Gloved operators start and stop a vacuum pump with eight keys on a controller's front panel. This part is the surface they press, and it covers the holes beneath. 1,500 are needed a year.

Datum: the middle of the key group on the flat panel face; x right, y up, z outward, in mm.

- Key stems: 3.5 across, at x ±15 and ±45, y ±11, in 5 mm holes. At rest they end at z 1.0. Each moves 0.25 inward against a steel dome of 1.6 N, which also returns it.
- Pressing a key must take less than 4 N in all.
- Two flush standoff ends, 4.2 across, at (±30, 0) must be covered too.
- Room on the panel: x ±109, y −26 to 25, between rack screws and a display window.
- The part is stuck to the painted panel.
- Indoor air up to 40 °C.

One film over all eight keys closes their holes in the panel and needs no separate caps. It is polycarbonate, 126 × 46 × 0.3 mm, warm-formed over a plate with eight pillows and then trimmed.

Each pillow is 18 mm across its flat top, a target a gloved finger can find. It rises 1.1 mm, so its underside clears the resting stem by 0.1 mm and doesn't preload the dome. The sides slope at 45°, which lets the film lift off the forming plate.

The dome takes 1.6 N of the 4 N allowed, so the film may add less than 2.4 N. That calls for a thin film: bending stiffness rises with the cube of thickness, and 0.6 mm would be eight times as stiff. The total force is still to be tested.

At their bases the pillows are 20.2 mm across. This leaves flat film for the adhesive, 9.8 mm between columns and 1.8 mm between rows, and the standoff ends lie under flat film.

The model, in build123d:

```python
"""Keypad film."""

from build123d import *

KEYPAD = (126, 46, 0.5)
KEYPAD_T = 0.3
KEY_D = 18
KEY_RISE = 1.1
KEYPAD_Y = -32
KEY_PITCH = (30, 22)
KEYS_AT = [((i - 1.5) * KEY_PITCH[0], KEYPAD_Y + j * KEY_PITCH[1] / 2) for j in (1, -1) for i in range(4)]
ON = (Align.CENTER, Align.CENTER, Align.MIN)


def level(points, z=0):
    return [Pos(x, y, z) for x, y in points]


def film(width, height, radius, thickness):
    with BuildPart() as sheet:
        with BuildSketch():
            RectangleRounded(width, height, radius)
        extrude(amount=thickness)
    return sheet.part


def key_pillows(z, mode):
    with Locations((0, -KEYPAD_Y)), Locations(level(KEYS_AT, z)):
        Cone(KEY_D / 2 + KEY_RISE, KEY_D / 2, KEY_RISE, align=ON, mode=mode)


with BuildPart() as keypad:
    add(film(*KEYPAD, KEYPAD_T))
    key_pillows(KEYPAD_T, Mode.ADD)
    key_pillows(0, Mode.SUBTRACT)

result = keypad.part
```
